A spraying drone needs a nose frame, 10,000 a year, that joins three rotor arms to two side beams and keeps three circuit boards (one 35 × 202 mm, two 68 × 78 mm) dry when hosed. From the ground midway between the nose and tail rotors, x forward, the beams are 20 wide and 40 high, centred at y = ±175, z = 490, and end at x = 148, with M5 bolts at x = 102, 126 and 140, y = ±170; the nose arm's flange stands at x = 224, z = 525, with M5 screws at ±54 by ±22, and the side arms' faces at (181, ±182, 550), looking outward 70° from x, with M5 screws 4 mm ahead of that point and 26 mm behind it along the face, 18.5 mm above and below. Each arm needs a 24 mm way for leads and lifts 132 N, 464 mm beyond the nose face or 696 mm beyond a side face; pumps hang from M5 screws at x = 137 and 173, y = ±75. Leads come up from the beams through 20 mm ways at x = 175, y = ±161, and go down to the pumps and sensors through 24 mm ways at x = 150, y = ±98. A lid and covers screw on above.

One piece has to be both bracket and sealed box, so I mould an open tub in PA6-GF30 with 3.5 mm walls. At 10,000 a year the tool pays for itself against an assembly of plates.

The floor rests on the beams at z = 510 and drops to 481 between them, which leaves 92 mm of depth inside, below the rim. A 4 mm aluminium plate under the beam bolts' heads, with ribs round it, spreads their pull into floor and walls.

A side arm brings 132 N × 0.696 m = 92 N m. Over screws 37 mm apart, that is 1.24 kN for each of two upper or lower screws. The wall therefore thickens to about 6 mm there, with ribs inside. Its 8 mm holes take brass inserts from within, so the pull presses their 13 mm flanges against the plastic at about 15 MPa. The lid has to hold the rim: bent from the floor alone, a wall 6 mm thick over the pad's 66 mm would see about 230 MPa, more than PA6-GF30 bears. So the lid is a 1.5 mm aluminium plate on ten screws, and the drone must not fly without it.

Slides form the three arm pads. Their holes are drilled afterwards in one jig, so that moulding warp does not set the arms askew. Tall screw posts stand on hollow towers to avoid thick sections.

The model, in CadQuery:

```python
"""Front yoke."""

import math
import cadquery as cq


def rect(x0, x1, y0, y1, r=0):
    """An outline is a list of corners (x, y, radius)."""
    return [(x0, y0, r), (x1, y0, r), (x1, y1, r), (x0, y1, r)]


def mirrored(half):
    """The whole outline from its half with y > 0."""
    return [*half, *[(x, -y, r) for x, y, r in reversed(half)]]


Z = cq.Vector(0, 0, 1)
DRAFT = 1  # moulded walls
PILOT = {2.9: 2.3, 4.2: 3.3}  # for thread-forming screws
MIDDLE = -15  # x of the middle of the side arms and of the landing gear
END_REACH, SIDE_X, SIDE_Y = 688, 434, 836
NOSE_Z, FRONT_Z = 525, 550  # arm axes
SWEEP = 70  # side arms, from the long axis
ROTORS = {1: (END_REACH, 0, NOSE_Z, 0), 2: (MIDDLE + SIDE_X, SIDE_Y, FRONT_Z, SWEEP), 6: (MIDDLE + SIDE_X, -SIDE_Y, FRONT_Z, -SWEEP)}
SIDE_ARMS = [2, 6]
FRONT_ARMS = [1, 2, 6]
SIDE_ARM = 660  # hinge pin to motor axis
FORK_BASE = -36
FORK_SIDE = -27
FORK_EDGE = 46
FORK_SCREWS = [(y, z) for y in (-4, 26) for z in (-18.5, 18.5)]
FORK_PORT_Y, PORT_D = 1, 24  # the way of the arm's leads
NOSE_WALL = 224
SOCKET_LENGTH = 88
SOCKET_SCREWS = [(y, z) for y in (-54, 54) for z in (-22, 22)]
HINGES = {1: cq.Location((NOSE_WALL + SOCKET_LENGTH, 0, NOSE_Z))}
for n, roll in ((2, 0), (6, 180)):
    x, y, z, heading = ROTORS[n]
    HINGES[n] = cq.Location((x, y, z), (0, 0, 1), heading) * cq.Location((-SIDE_ARM, 0, 0), (1, 0, 0), roll)
BEAM_Y = 175
BEAM_Z = 490
BEAM_W = 20
BEAM_H = 40
BEAM_TOP, BEAM_FACE = BEAM_Z + BEAM_H / 2, BEAM_Y + BEAM_W / 2
FRONT_BOLTS = [102, 126, 140]
BOLT_Y = BEAM_Y - 5
YOKE_WALL = 3.5
INSERT_D = 8
POST_HEAD = 15
INSERTS, INSERT_RIB, RIB_DRAFT = {"Wall insert": 5.5, "Long insert": 6}, 20, 0.7  # upper and lower ones, whose flanges bear on drafted ribs inside the wall
PAD = sum(INSERTS.values()) / 2 + 0.1  # pad, wall and rib at the arm's axis: an arm screw squeezes them 0.1 and then clamps the brass
FRONT_RIM, KEEL = 577, 481
BOLT_RIBS = [(124, 127.5, 122, 160, 18), (149, 152.5, 122, 172, 18), (149.1, 152.4, 170, 189.3, 14), (100, 152, 159, 162.5, 17)]  # x from, to, y from, to, height over the beam
FRONT_PLAN = mirrored([(NOSE_WALL - 0.5, 70, 30), (216, 112, 40), (208.5, 171.3, 5), (136, 197.7, 5), (90, BEAM_FACE + 3, 5)])
FRONT_FLOOR = [(-260, BEAM_TOP, 0), (-152, BEAM_TOP, 6), (-118, KEEL, 8), (118, KEEL, 8), (152, BEAM_TOP, 6), (260, BEAM_TOP, 0), (260, 700, 0), (-260, 700, 0)]
REAR_FLOOR_Z = 410
FOAM_FITTED = 2
PLATE_STUD = 7
FRONT_PLATE_POSTS = {(202, 166): (7, 70), (135.5, 190.3): (86,), (97, 156): (180,), (97, 108): (180,), (215.5, 75): (5,)}  # each with the headings of its webs to the wall
COVER_WALL = 2.5
COVER_TOP = 587
HOOD_SCREW, SHOULDER_SCREWS = (108, 86), [(104, 140), (198, 132)]  # on posts
HOOD_EAR, SHOULDER_EAR = (227, 85), (122, 201)  # on ears outside the yoke's wall
POWER_SCREWS = [(13, -94), (-2, -24), (-2, 24), (13, 94)]
POWER_AT = (189, 0, KEEL + 13)
SMALL_SCREWS = [(x, y) for x in (-29.5, 29.5) for y in (-34.5, 34.5)]
DAMPER = 12
DAMPERS = [(x, y) for x in (-27.5, 27.5) for y in (-22, 22)]
CRADLE_AT, SPRAY_AT = (133, -40, KEEL + 13 + DAMPER), (133, 40, KEEL + 13)
BRACKET_SCREWS, FLOOR_PORTS = [(x, y) for x in (137, 173) for y in (-75, 75)], [(150, 98), (150, -98)]
TRUNK_INLETS, TRUNK_INLET_D, TRUNK_COLLAR = [(175, 161), (175, -161)], 20, 13
FRONT_DRAINS = [(120, -104), (120, 104)]
DRAIN_D = 6


def corners(points):
    """Each corner (x, y, radius) of an outline with the directions in and out."""
    spots = [cq.Vector(p[0], p[1], 0) for p in points]
    for k, p in enumerate(spots):
        yield p, (p - spots[k - 1]).normalized(), (spots[(k + 1) % len(spots)] - p).normalized(), points[k][2]


def inset(points, by):
    """The outline moved inward, with its corner radii following."""
    way = math.copysign(1, sum(a[0] * b[1] - a[1] * b[0] for a, b in zip(points, [*points[1:], points[0]])))
    moved = []
    for p, a, b, r in corners(points):
        q = p + Z.cross(a + b) * (way * by / (1 + a.dot(b)))
        moved.append((q.x, q.y, r and max(r - by * math.copysign(1, way * a.cross(b).z), 0.4)))
    return moved


def outline(points, z=0, plane="XY"):
    """A closed wire through corners (x, y, radius)."""
    wire = cq.Workplane(plane).workplane(offset=z)
    for k, (p, a, b, r) in enumerate(corners(points)):
        half = math.acos(max(-1, min(1, a.dot(b)))) / 2
        run = r * math.tan(half)
        start, end = p - a * run, p + b * run
        wire = wire.lineTo(start.x, start.y) if k else wire.moveTo(start.x, start.y)
        if r:
            mid = p + (b - a).normalized() * (r / math.cos(half) - r)
            wire = wire.threePointArc((mid.x, mid.y), (end.x, end.y))
    return wire.close()


def prism(points, z0, z1, plane="XY"):
    return outline(points, z0, plane).extrude(z1 - z0).val()


def lean(length, angle):
    return abs(length) * math.tan(math.radians(angle))


def drafted(points, z0, z1, angle=DRAFT, plane="XY"):
    """An extrusion that has the outline at z0 and narrows toward z1."""
    far = inset(points, lean(z1 - z0, angle))
    return cq.Solid.makeLoft([outline(points, z0, plane).val(), outline(far, z1, plane).val()], True)


def peg(at, along, d, length, angle=0):
    """A round feature, d across at its root, that narrows by its draft."""
    if angle:
        return cq.Solid.makeCone(d / 2, d / 2 - lean(length, angle), length, cq.Vector(*at), along)
    return cq.Solid.makeCylinder(d / 2, length, cq.Vector(*at), along)


def spot(x, y, heading=0):
    return cq.Location((x, y, 0), (0, 0, 1), heading)


def group(solids):
    """Several solids for one union or cut."""
    return cq.Workplane("XY").newObject(list(solids))


def both_sides(spots):
    return [(x, side * y) for x, y in spots for side in (1, -1)]


def arm_face(n):
    """Where arm n is bolted on: the place of that face, its screws and the way of its leads."""
    if n in SIDE_ARMS:
        return HINGES[n] * cq.Location((FORK_BASE, 0, 0)), FORK_SCREWS, FORK_PORT_Y
    return HINGES[n] * cq.Location((-SOCKET_LENGTH, 0, 0)), SOCKET_SCREWS, 0


def pad_outline(n):
    if n in SIDE_ARMS:
        return rect(FORK_SIDE + 4, FORK_EDGE - 3, -25.5, 25.5, 5)
    return rect(-62, 62, KEEL - NOSE_Z + 4, FRONT_RIM - NOSE_Z - 3, 7)


def drilling(d, depth):
    """A drilled hole with its point, along -x."""
    r = d / 2
    profile = [(0.2, 0), (0.2, r), (-depth, r), (-depth - 0.6 * r, 0)]
    return cq.Workplane("XY").polyline(profile).close().revolve(360, (0, 0, 0), (1, 0, 0)).val()


def arm_holes(arms):
    """For the leads and the inserts; one jig sets the arms of a yoke true to each other."""
    holes = []
    for place, screws, port in map(arm_face, arms):
        for y, z, d in [(port, 0, PORT_D), *[(y, z, INSERT_D) for y, z in screws]]:
            holes.append(drilling(d, PAD + 0.8).moved(place * cq.Location((0, y, z))))
    return group(holes)


def arm_pads(body, arms, rim, within):
    """Upright pads for the forks and sockets, and inside the wall a rib under each pair of inserts."""
    for n in arms:
        place, screws, _ = arm_face(n)
        body = body.union(drafted(pad_outline(n), 0, -3, -25, "YZ").moved(place))
        for y in sorted({y for y, _ in screws}):
            at = (place * cq.Location((0, y, 0))).toTuple()[0]
            rib = drafted(rect(lean(rim - at[2], RIB_DRAFT) - PAD, 0, -INSERT_RIB / 2, INSERT_RIB / 2, 1), rim, REAR_FLOOR_Z, -RIB_DRAFT)
            body = body.union(rib.moved(spot(at[0], at[1], ROTORS[n][3])).intersect(within))
    return body


def post_room(x, y, low, top, wall=0):
    """A tall screw boss stands on a box-section tower, which is cored from below."""
    half = 2.75 + wall
    section = mirrored([(half, half / 2, 0), (half / 2, half, 0), (-half / 2, half, 0), (-half, half / 2, 0)])
    return drafted(section, top - POST_HEAD + wall, low - 1, -0.6).moved(spot(x, y))


def tall_posts(body, spots, low, top, screw, within):
    towers = [post_room(x, y, low, top, 2.2).intersect(within) for x, y in spots]
    heads = [peg((x, y, top), -Z, 2.2 * screw, POST_HEAD - 1, -DRAFT) for x, y in spots]
    rooms = [post_room(x, y, low, top) for x, y in spots]
    pilots = [peg((x, y, top), -Z, PILOT[screw], POST_HEAD - 2.5) for x, y in spots]
    return body.union(group(towers)).union(group(heads)).cut(group(rooms + pilots))


def plate_studs(body, spots, rim):
    studs = [peg((x, y, rim), Z, PLATE_STUD, FOAM_FITTED, DRAFT) for x, y in spots]
    pilots = [peg((x, y, rim + FOAM_FITTED), -Z, PILOT[4.2], POST_HEAD - 2.5) for x, y in spots]
    return body.union(group(studs)).cut(group(pilots))


def plate_posts(body, posts, low, top, within):
    web = drafted(rect(0, 12, -4.2, 4.2), top, low, -0.5)
    webs = [web.moved(spot(x, side * y, side * heading)).intersect(within)
            for (x, y), headings in posts.items() for heading in headings for side in (1, -1)]
    return tall_posts(body.union(group(webs)), both_sides(posts), low, top, 4.2, within)


def cover_ears(body, at, heading, rim, top):
    """A pair of ears for a cover's screws; heading points from the left one to the wall."""
    for side in (1, -1):
        place = spot(at[0], side * at[1], side * heading)
        body = body.union(drafted(rect(-3.3, 7.6, -3.3, 3.3, 3), rim, min(rim - 5, top - 8)).moved(place))
        if top > rim:
            body = body.union(peg((0, 0, rim), Z, 6.4, top - rim, DRAFT).moved(place))
        body = body.cut(peg((0, 0, top), -Z, PILOT[2.9], 8).moved(place))
    return body


def bosses(body, spots, floor, top):
    pegs = [peg((x, y, top), -Z, 6.4, top - floor + 1, -DRAFT) for x, y in spots]
    pilots = [peg((x, y, top), -Z, PILOT[2.9], min(top - floor, 10)) for x, y in spots]
    return body.union(group(pegs)).cut(group(pilots))


def floor_holes(bolts, drains, floor):
    """For the sleeves of the beams' bolts, and for the drain valves."""
    return group([*[peg((x, y, BEAM_TOP), Z, INSERT_D, YOKE_WALL) for x in bolts for y in (BOLT_Y, -BOLT_Y)],
                  *[peg((x, y, floor), Z, DRAIN_D, YOKE_WALL) for x, y in drains]])


def front_tub(wall):
    walls = drafted(inset(FRONT_PLAN, wall), FRONT_RIM + 0.02 * wall, KEEL - 5, 0.6)
    return walls.intersect(prism(inset(FRONT_FLOOR, wall), 0, 300, "YZ"))


def front_posts():
    return both_sides([HOOD_SCREW, *SHOULDER_SCREWS])


def front_moulding():
    floor, top = KEEL + YOKE_WALL, COVER_TOP - COVER_WALL
    within = prism(inset(FRONT_FLOOR, 1.5), 0, 300, "YZ")
    body = cq.Workplane(obj=front_tub(0)).cut(front_tub(YOKE_WALL))

    # floor ribs
    for y in (-39, 0, 39):
        body = body.union(drafted(rect(92.5, 218, y - 1.2, y + 1.2), floor - 1, floor + 5))
    body = body.union(drafted(rect(181, 183.4, -120, 120), floor - 1, floor + 5.5))

    for side in (1, -1):  # ribs round the metal plate under the beam bolts' heads, which takes the beam's pull
        for x0, x1, y0, y1, rise in BOLT_RIBS:
            rib = drafted(rect(x0, x1, *sorted((side * y0, side * y1))), KEEL, BEAM_TOP + rise, 0.5)
            body = body.union(rib.intersect(within))

    body = tall_posts(body, front_posts(), KEEL, top, 2.9, within)
    body = plate_posts(body, FRONT_PLATE_POSTS, KEEL, FRONT_RIM, front_tub(1.5))
    body = plate_studs(body, both_sides(FRONT_PLATE_POSTS), FRONT_RIM)
    body = cover_ears(body, HOOD_EAR, 190, FRONT_RIM, FRONT_RIM)
    body = cover_ears(body, SHOULDER_EAR, 282, FRONT_RIM, top)
    for (cx, cy, _), screws in ((POWER_AT, POWER_SCREWS), (CRADLE_AT, DAMPERS), (SPRAY_AT, SMALL_SCREWS)):
        body = bosses(body, [(cx + x, cy + y) for x, y in screws], floor, SPRAY_AT[2])
    body = body.cut(group([peg((x, y, KEEL), Z, INSERT_D, YOKE_WALL) for x, y in BRACKET_SCREWS]))
    body = body.cut(group([peg((x, y, KEEL), Z, PORT_D, YOKE_WALL, -5) for x, y in FLOOR_PORTS]))
    body = arm_pads(body, FRONT_ARMS, FRONT_RIM, front_tub(1.5))
    for x, y in TRUNK_INLETS:
        at = (x, y, BEAM_TOP + TRUNK_COLLAR)
        body = body.union(peg(at, -Z, TRUNK_INLET_D + 4, TRUNK_COLLAR + 1, -DRAFT).intersect(within))
        body = body.cut(peg(at, -Z, TRUNK_INLET_D, TRUNK_COLLAR + 3, -0.6))
    return body.cut(floor_holes(FRONT_BOLTS, FRONT_DRAINS, KEEL))


result = front_moulding().cut(arm_holes(FRONT_ARMS))
```
